A table-mounted robot torso needs the left front quarter of its body skin, 60 a year, for indoor use where people may lean on it. Measured in mm from the middle of its base plate's underside (x left, y back, z up), it hides a column filling x ±60, y −98 to 48, up to z 500. A round shoulder casting, 106 across, comes through it; the joint ring at its end is centred on (170, −128, 457) and points 43° forward and 18° up. The skin goes on along that axis, before the arm.

It meets a rear shell at y = −18, which offers screw places at x/z 172/310 and 116/520, and a mirrored skin at x = 0. Below is a plinth with a front shelf at z 164; from y = −58 back its top slopes up at 41°, to z 199 at y = −18. In front runs an 8 mm wide trim, its middle passing x/z 0/214, 66/254, 108/333, 82/420 and 55/518.

The skin carries no machine load, but it has a double-curved chest and a flared shoulder. At 60 a year a mould for that would not pay, so it is sintered in PA12 and painted, with a 3 mm wall.

The shoulder opening is a closed circle of 110 mm. It slides over the 106 mm casting with 2 mm all round, and leaves no seam at the shoulder. A 25 mm blend joins the flare to the chest.

Two posts, 13 mm wide and grown into the side wall, take 2.9 mm thread-forming screws in 2.3 mm holes 12 mm deep. The screws come from behind, so none shows in front. The edge stays 0.3 mm off the trim, 0.5 mm off the plinth and 0.2 mm off the middle plane, which leaves room for paint and print tolerance.

A 12 mm post on the inside, at x/z 15/187, backs the front corner below the trim where people lean on it. It ends at y = −98.5, 0.5 mm in front of the column, which then takes the push. Nothing else holds this tongue, which is about 95 mm long, 80 mm wide on average and 3 mm thick: with PA12 at 1700 N/mm² and no post, a push of only 10 N at its tip would bend it in by about 9 mm.

The model, in FreeCAD:

```python
"""Left flank."""

import math
import FreeCAD as App
import Part
from FreeCAD import Vector

PILOT = {2.2: 1.7, 2.9: 2.3}  # for thread-forming screws
MOUNT = (170, -128, 457)  # middle of the first joint ring
RISE, SWEEP = 18, 43  # axis 1 points up and forward by these angles
SEAM = 0.4
COLUMN = (120, 146)
COLUMN_Y = -25
CHEST = [(160, 127, -109, 72, 3), (200, 143, -121, 76, 3), (240, 162, -133, 81, 3), (290, 178, -144, 86, 3), (345, 187, -150, 88, 3), (400, 182, -146, 86, 3), (460, 165, -132, 78, 2.9),
         (505, 141, -112, 68, 2.8), (535, 114, -93, 48, 2.7), (550, 86, -72, 26, 2.6), (556, 48, -48, 2, 2.5)]
STUB, STUB_BLEND = [(-16, 58), (-30, 60), (-50, 66), (-75, 77), (-100, 88)], 25  # along axis 1, radius; its blend into the chest
CHEST_LINE = [(0, 214), (28, 217), (66, 254), (96, 290), (108, 333), (102, 374), (82, 420), (59, 476), (55, 518), (74, 553), (100, 580)]
LINE_W, SHELL, CHEST_SEAM = 8, 3, -18
SEAM_POSTS = ((172, 310), (116, 520))
REST_POSTS, REST_GAP = ((15, 187),), 0.5  # back the front corner below the trim; they end so far in front of the column, which takes a push
PLINTH_W = 418
SHELF = 164
PLINTH_SIDE = [(-165, 20, 0), (168, 20, 0), (139, 238, 24), (66, 232, 30), (-62, 134, 20), (-154, 46, 10)]  # y, z
PLINTH_FRONT = [(-102, 20, 0), (0, 20, 0), (0, SHELF, 0), (-104, SHELF - 14, 14)]


def spline(points, start, end):
    """A smooth cubic curve that passes the points at the parameters 0, 1, 2... and has the given derivatives at its ends."""
    last = len(points) - 1
    factors, rests = [0], [start]
    for i in range(1, last):
        factors.append(1 / (4 - factors[-1]))
        rests.append(((points[i + 1] - points[i - 1]) * 3 - rests[-1]) * factors[-1])
    slopes = [end]
    for factor, rest in zip(reversed(factors), reversed(rests)):
        slopes.append(rest - slopes[-1] * factor)
    slopes = slopes[::-1]
    poles = [points[0], points[0] + slopes[0] * (1 / 3)]
    for i in range(1, last):
        poles.append(points[i] * 2 - points[i + 1] + (slopes[i] * 2 + slopes[i + 1]) * (1 / 3))
    poles += [points[-1] - slopes[-1] * (1 / 3), points[-1]]
    curve = Part.BSplineCurve()
    curve.buildFromPolesMultsKnots(poles, [4] + [1] * (last - 1) + [4], [float(k) for k in range(last + 1)], False, 3)
    return curve.toShape()


def outline(throat, back, half, full):
    """Half a section, on the +x side, that runs from the throat point to the back point (y, z) and is widest in the middle. Fullness 2 is an ellipse, 4 a rounded box."""
    a, b = Vector(0, *throat), Vector(0, *back)
    centre, side = (a + b) * 0.5, []
    for end, turns in ((a, range(100)), (b, range(100, -1, -1))):
        reach = end - centre
        wide = 2 + (full - 2) * max(1, half / reach.Length)
        for k in turns:
            t = k * math.pi / 200
            side.append(centre + reach * max(math.cos(t), 0) ** (2 / full) + Vector(half * math.sin(t) ** (2 / wide), 0, 0))
    legs = [q - p for p, q in zip(side, side[1:])]
    run = [0]
    for k, leg in enumerate(legs):
        run.append(run[-1] + leg.Length + half * 0.3 * leg.getAngle(legs[max(k - 1, 0)]))
    inner = []
    for k in range(1, 16):
        s = run[-1] * k / 16
        i = sum(r <= s for r in run) - 1
        inner.append(side[i] + legs[i] * ((s - run[i]) / (run[i + 1] - run[i])))
    return spline([a, *inner, b], Vector((inner[0] - a).Length, 0, 0), Vector(-(inner[-1] - b).Length, 0, 0))


def even(rows, count):
    """Rows at even steps, on curves that pass through the given ones and never overshoot them."""
    steps = [max(math.dist(a[:2], b[:2]), math.dist(a[2:4], b[2:4]), abs(a[4] - b[4])) for a, b in zip(rows, rows[1:])]
    rates = [[(v - u) / h for u, v in zip(a, b)] for a, b, h in zip(rows, rows[1:], steps)]
    slopes = [rates[0], *([2 * p * q / (p + q) if p * q > 0 else 0 for p, q in zip(a, b)] for a, b in zip(rates, rates[1:])), rates[-1]]
    out = []
    for i in range(count):
        s, k = i * sum(steps) / (count - 1), 0
        while k < len(steps) - 1 and s > steps[k]:
            s, k = s - steps[k], k + 1
        t, h = s / steps[k], steps[k]
        out.append([(1 + 2 * t) * (1 - t) ** 2 * a + t * (1 - t) ** 2 * h * p + t * t * (3 - 2 * t) * b + t * t * (t - 1) * h * q for a, b, p, q in zip(rows[k], rows[k + 1], slopes[k], slopes[k + 1])])
    return out


def lofted(ribs, count=20):
    """A smooth solid through level ribs (throat y, z, back y, z, half width, fullness), with flat ends."""
    wires = [Part.Wire([outline(r[:2], r[2:4], *r[4:])]) for r in even(ribs, count)]
    half = Part.makeLoft(wires, False, False, False, 8).Faces[0]
    middle, normal = Vector(0, 0, 0), Vector(1, 0, 0)
    faces = [half, half.mirror(middle, normal)]
    for rim in half.Edges:
        if rim.BoundBox.ZLength < 1:
            faces.append(Part.Face(Part.Wire([rim, rim.mirror(middle, normal)])))
    skin = Part.makeCompound(faces)
    skin.sewShape()
    return Part.makeSolid(skin.Shells[0])


def stacked(rows):
    """Ribs for level rows (z, half width, front y, back y, fullness)."""
    return [(back, z, front, z, half, full) for z, half, front, back, full in rows]


def belt(wheels):
    """The face inside a belt that runs anticlockwise round wheels (x, y, r). An r of 0 is a corner."""
    following = [*wheels[1:], wheels[0]]
    ways = [math.atan2(by - ay, bx - ax) + math.asin((ar - br) / math.hypot(bx - ax, by - ay)) for (ax, ay, ar), (bx, by, br) in zip(wheels, following)]

    def rim(wheel, way):
        x, y, r = wheel
        return Vector(x + r * math.sin(way), y - r * math.cos(way), 0)

    edges = []
    for k, wheel in enumerate(wheels):
        before, after = ways[k - 1], ways[k]
        if wheel[2]:
            middle = before + (after - before) % (2 * math.pi) / 2
            edges.append(Part.Arc(rim(wheel, before), rim(wheel, middle), rim(wheel, after)).toShape())
        edges.append(Part.makeLine(rim(wheel, after), rim(following[k], after)))
    return Part.Face(Part.Wire(edges))


def across(face, x0, x1):
    """A face drawn in (y, z), extruded along x."""
    face.Placement = App.Placement(Vector(x0, 0, 0), App.Rotation(Vector(1, 1, 1), 120))
    return face.extrude(Vector(x1 - x0, 0, 0))


def through(face, y0, y1):
    """A face drawn in (x, z), extruded along y."""
    face.Placement = App.Placement(Vector(0, y0, 0), App.Rotation(Vector(1, 0, 0), 90))
    return face.extrude(Vector(0, y1 - y0, 0))


def slot(a, b, width):
    return belt([(*a, width / 2), (*b, width / 2)])


def largest(shape):
    return max(shape.Solids, key=lambda s: s.Volume)


def mount():
    rise = App.Rotation(Vector(0, 1, 0), -RISE)
    sweep = App.Rotation(Vector(0, 0, 1), -SWEEP)
    axis_one = sweep.multVec(rise.multVec(Vector(1, 0, 0)))
    x_dir = Vector(0, 0, 1).cross(axis_one)
    x_dir.normalize()
    return App.Placement(Vector(*MOUNT), App.Rotation(x_dir, axis_one.cross(x_dir), axis_one, "ZXY"))


COLUMN_FRONT = COLUMN_Y - COLUMN[1] / 2


def plinth_profile(wheels, wall):
    return belt([(y, z, r - wall) if r else (y + (wall if y < -50 else -wall), z - wall, 0) for y, z, r in wheels])


def shrunk(rows, wall):
    """Level rows moved inward by a wall, with a roof but no floor."""
    out = []
    for k, (z, half, front, back, full) in enumerate(rows):
        p, q = rows[max(k - 1, 0)], rows[min(k + 1, len(rows) - 1)]
        lean = math.atan2((q[1] - p[1] + p[2] - q[2]) / 2, q[0] - p[0])
        lift = wall * (0 if k == 0 else -1 if k == len(rows) - 1 else math.sin(lean))
        step = wall * math.cos(lean) * (1 if lift else 1 / math.cos(lean) ** 2)
        out.append((z + lift, half - step, front + step, back - step, full))
    return out


def stub(wall=0):
    """The flare round axis 1; with a wall, the room inside, which runs out through the open end."""
    points = [Vector(r - wall, 0, z) for z, r in STUB]
    flare = Part.BSplineCurve()
    flare.interpolate(points)
    top = STUB[0][0] + wall
    corners = [points[-1], Vector(0, 0, STUB[-1][0]), Vector(0, 0, top)]
    if wall:
        corners.append(Vector(points[0].x, 0, top))
    corners.append(points[0])
    profile = Part.Face(Part.Wire([flare.toShape(), *Part.makePolygon(corners).Edges]))
    solid = profile.revolve(Vector(0, 0, 0), Vector(0, 0, 1), 360)
    solid.Placement = mount()
    return solid


def chest_skin():
    body = lofted(stacked(CHEST)).fuse(stub()).removeSplitter()
    flares = [f for f in body.Faces if isinstance(f.Surface, Part.SurfaceOfRevolution)]
    return body.makeFillet(STUB_BLEND, [max(f.Edges, key=lambda e: e.Length) for f in flares])


def chest_room():
    """The room inside the chest and shoulder, less the posts."""
    room = lofted(stacked(shrunk(CHEST, SHELL))).fuse(stub(SHELL))
    for x, z in REST_POSTS:
        room = room.cut(Part.makeCylinder(6, 70, Vector(x, COLUMN_FRONT - REST_GAP, z), Vector(0, -1, 0)))
    for x, z in SEAM_POSTS:
        room = room.cut(through(slot((x, z), (x + 20, z), 13), CHEST_SEAM - 16, CHEST_SEAM + 110))
    return room


def breast(grow):
    """All that lies within the trim's middle line, widened by grow, in front of the side seam."""
    line = Part.BSplineCurve()
    line.interpolate([Vector(x, z, 0) for x, z in [*((-x, z) for x, z in CHEST_LINE[:0:-1]), *CHEST_LINE]])
    middle = line.toShape()
    points = []
    for t in range(81):
        u = line.parameterAtDistance(middle.Length * t / 80, line.FirstParameter)
        way = middle.tangentAt(u)
        points.append(middle.valueAt(u) + Vector(way.y, -way.x, 0) * grow)
    edge = Part.BSplineCurve()
    edge.interpolate(points)
    face = Part.Face(Part.Wire([edge.toShape(), Part.makeLine(points[-1], points[0])]))
    return through(face, -260, CHEST_SEAM + (1 if grow > LINE_W / 2 else 0))


def make_left_flank():
    part = chest_skin().common(Part.makeBox(260 - SEAM / 2, CHEST_SEAM + 260, 600, Vector(SEAM / 2, -260, 0)))
    for wheels in (PLINTH_SIDE, PLINTH_FRONT):
        part = part.cut(across(plinth_profile(wheels, -0.5), -PLINTH_W / 2, PLINTH_W / 2))
    part = part.cut(chest_room())
    for x, z in SEAM_POSTS:
        part = part.cut(Part.makeCylinder(PILOT[2.9] / 2, 12, Vector(x, CHEST_SEAM, z), Vector(0, -1, 0)))
    part = part.cut(breast(LINE_W / 2 + 0.3))
    return largest(part)


result = make_left_flank()
Part.show(result)
```
